This is the floor and air inlet of an outdoor dry-type transformer. Sizes count from the middle of the case and the floor's underside.

- Side panels: inner faces 880 mm apart; M6 screws at -277, 0 and 277, 13 up. Their flanges fill the case's corners, to 26 mm in from outer faces 884 apart.
- Covers: seating planes 711 apart; M6 screws at ±197, 13 up.
- Feet below and rubber pads above clamp the floor: M12 bolts at ±210 x ±385, M8 at ±305 x ±385. The weight passes straight through.
- Fork bars: two, 50 wide, against the floor's underside from foot to foot, centred 188 in front and 308 behind. They take the forks' load, and no slot may lie over them.
- Air for 4.7 kW: at least 900 cm², under coils covering 494 x 764, centred 60 behind the middle. No 12.7 mm rod may pass.
- Four 2-1/2 inch conduits, 300 in front, from 290 right to 40 left. Unused openings stay shut.
- Ground bar: two M8, 235 in front, 75 and 165 left. The case is earthed through the floor's joint with it, metal to metal.
- Rain that enters must drain.
- 300 a year.

The floor carries no weight across a span, so 2 mm DC01 is enough. It is punched on a turret, bent on a brake and powder-coated. The ground bar's seat on the upper face, from 205 to 250 mm in front and from 15 to 225 mm left, is masked from the powder, which would insulate the case from its earth.

- Air enters 286 slots of 52 x 10 mm. At 4.985 cm² each they open 1,426 cm², and their 10 mm width stops the rod.
- Four rims, 30 mm high, take the lower screws of sides and covers. Two millimetres would hold only two turns of an M6 thread, so the rims have 8.7 mm holes for ten clinch nuts.
- The corners stay open. The side rims end 4.5 mm short of the front and rear ones, and those end 2 mm short of the side panels' flanges. The flanges fit in, and water runs out.
- The conduit openings are 75.4 mm knockouts, pushed up 1.5 mm. The remaining 0.5 mm of sheet holds each one shut until it is struck out.

CAD program (FreeCAD, mm):

```python
"""Floor pan. Slotted air inlet with conduit knockouts in front; its rims take the lower screws of the sides and covers"""

import FreeCAD as App
import Part
from FreeCAD import Vector

SHEET, SHEET_R = 2, 2  # panels: thickness and inside bend radius
CLEARANCE_HOLE = {6: 8, 8: 9, 10: 11, 12: 13.5}
WIDTH = 889
HOOD_PLAY = 0.5  # each side
CASE_W, CASE_D = WIDTH - 2 * (SHEET + HOOD_PLAY), 711  # over the side panels
INNER_W = CASE_W - 2 * SHEET
FLOOR_BOLT_X = 305
SET_BACK = 60  # core and air inlet lie behind the middle of the case, which leaves the wiring space in front
RETURN_W = 26
FLOOR_RIM, FLOOR_CORNER_GAP = 30, (6.5, 2)  # the open corners drain the pan
AIR_SLOT, AIR_SLOT_PITCH = (52, 10), 60  # stops a 12.7 mm rod
FLOOR_COLUMNS, FLOOR_ROWS, FLOOR_ROW_PITCH = 11, 26, 17
KNOCKOUT_D, KNOCKOUT_H = 75.4, 1.5  # UL 50, for 2-1/2 in conduit from below
KNOCKOUT_X, KNOCKOUT_YS = 300, [-290 + 110 * k for k in range(4)]  # one for the supply and three for the load
CLINCH_HOLE = 8.7
SCREW_EDGE = 13  # panel screws from the nearest edge
SILL_SCREW_Y = 197
SIDE_SCREW_XS = (-277, 0, 277)
MOUNT_X, MOUNT_Y = 210, 385
GROUND_X, GROUND_Y = 205, 120  # the bar stands between the knockouts and the air slots
GROUND_GAUGE = 30
GROUND_BOLT_PITCH = 90
SIDES = (1, -1)


def trough(width, length, rim, inset, radius):
    """A block along x with its two long bottom edges rounded, inset from the sides and the bottom."""
    block = Part.makeBox(length, width - 2 * inset, rim - inset, Vector(-length / 2, inset - width / 2, inset))
    edges = [e for e in block.Edges if e.CenterOfMass.z < inset + 0.1 and abs(e.CenterOfMass.y) > 1]
    return block.makeFillet(radius, edges)


def tray(width, length, rim):
    """A panel along x with both edges turned up, centred on the origin."""
    return trough(width, length, rim, 0, SHEET_R + SHEET).cut(trough(width, length, rim, SHEET, SHEET_R))


def air_slot():
    """Cutter for one slot along y, centred on the origin."""
    r = AIR_SLOT[1] / 2
    h = AIR_SLOT[0] / 2 - r
    outline = Part.Wire([
        Part.LineSegment(Vector(r, -h, 0), Vector(r, h, 0)).toShape(),
        Part.Arc(Vector(r, h, 0), Vector(0, h + r, 0), Vector(-r, h, 0)).toShape(),
        Part.LineSegment(Vector(-r, h, 0), Vector(-r, -h, 0)).toShape(),
        Part.Arc(Vector(-r, -h, 0), Vector(0, -h - r, 0), Vector(r, -h, 0)).toShape(),
    ])
    return Part.Face(outline).extrude(Vector(0, 0, SHEET))


def floor_hole(diameter, x, y):
    return Part.makeCylinder(diameter / 2, SHEET, Vector(x, y, 0))


def clinch_hole(point, way):
    return Part.makeCylinder(CLINCH_HOLE / 2, SHEET, point, way)


pan = tray(INNER_W, CASE_D - 2 * FLOOR_CORNER_GAP[0], FLOOR_RIM)
ends = tray(CASE_D, CASE_W - 2 * (RETURN_W + FLOOR_CORNER_GAP[1]), FLOOR_RIM)
ends.rotate(Vector(0, 0, 0), Vector(0, 0, 1), 90)
pan = pan.fuse(ends).removeSplitter()

holes = []
for side in SIDES:
    for x in SIDE_SCREW_XS:
        holes.append(clinch_hole(Vector(x, side * (INNER_W / 2 - SHEET), SCREW_EDGE), Vector(0, side, 0)))
for end in SIDES:
    for side in SIDES:
        holes.append(clinch_hole(Vector(end * (CASE_D / 2 - SHEET), side * SILL_SCREW_Y, SCREW_EDGE), Vector(end, 0, 0)))

slot = air_slot()
for row in range(FLOOR_ROWS):
    for column in range(FLOOR_COLUMNS):
        x = SET_BACK + (row - (FLOOR_ROWS - 1) / 2) * FLOOR_ROW_PITCH
        y = (column - (FLOOR_COLUMNS - 1) / 2) * AIR_SLOT_PITCH
        holes.append(slot.translated(Vector(x, y, 0)))

for end in SIDES:
    for side in SIDES:
        holes.append(floor_hole(CLEARANCE_HOLE[12], end * MOUNT_X, side * MOUNT_Y))
        holes.append(floor_hole(CLEARANCE_HOLE[8], end * FLOOR_BOLT_X, side * MOUNT_Y))
for side in SIDES:
    holes.append(floor_hole(CLEARANCE_HOLE[8], -GROUND_X - GROUND_GAUGE, GROUND_Y + side * GROUND_BOLT_PITCH / 2))
pan = pan.cut(holes)

for y in KNOCKOUT_YS:
    base = Vector(-KNOCKOUT_X, y, 0)
    pan = pan.fuse(Part.makeCylinder(KNOCKOUT_D / 2, SHEET + KNOCKOUT_H, base))
    pan = pan.cut(Part.makeCylinder(KNOCKOUT_D / 2, KNOCKOUT_H, base))

result = pan.removeSplitter()
Part.show(result)
```
